Each linear axis has a closed cover over its carriage, and pairs of these spacers carry the load past the cover's sides. A machine holds eight, so 2,400 a year, all alike.

Heights are from the carriage's top. The spacers stand with their centre lines 68 mm from the axis beside a cover 124 mm wide, or 46 mm beside one 82 mm wide. The covers reach up to 17 mm. Along the stroke, from the spacer's middle, the carriage has M4 threads at -40, 0 and 40, and a pressed 4 mm dowel at 14 that goes on into the table or module above. In normal running, expect up to 100 N of push or pull on each spacer.

Space beside the covers decides the section. The tighter one leaves 5 mm from the centre line, so an 8 mm bar runs 1 mm clear of it, and 2 mm clear of the other. Flat bar of 6061 comes in that thickness, so it is only sawn to 100 mm and milled on two edges to a height of 21. This leaves 4 mm above the taller cover. Milling both edges also keeps a pair equally high, so the load on top doesn't rock.

Three 4.5 mm holes let long M4 screws clamp the load straight through to the carriage, and leave 1.75 mm of wall on each side. That is ample, since the bar is squeezed and 100 N is small. The dowel's hole is reamed 4.03 right through, with a lead-in below, so that one pin lines up all three pieces.

CAD program (OpenSCAD, mm):

```openscad
// Cheek.

$fn = 96;

CLEAR = 4.5;  // M4
DOWEL_SLIP = 4.03;
LEAD_IN = 0.4;
CHEEK_L = 100;
CHEEK_T = 8;
CHEEK_H = 21;
CHEEK_SCREWS = [-40, 0, 40];
CHEEK_DOWEL = 14;
eps = 0.01;

// Through hole along z, from the underside up.
module drill(d, depth) {
    translate([0, 0, -eps])
        cylinder(d = d, h = depth + 2 * eps);
}

// Reamed or bored holes with a lead-in.
module seat(d, depth) {
    drill(d, depth);
    translate([0, 0, -eps])
        cylinder(r1 = d / 2 + LEAD_IN + eps, r2 = d / 2, h = LEAD_IN + eps);
}

difference() {
    translate([-CHEEK_L / 2, -CHEEK_T / 2, 0])
        cube([CHEEK_L, CHEEK_T, CHEEK_H]);

    for (x = CHEEK_SCREWS)
        translate([x, 0, 0])
            drill(CLEAR, CHEEK_H);

    translate([CHEEK_DOWEL, 0, 0])
        seat(DOWEL_SLIP, CHEEK_H);
}
```
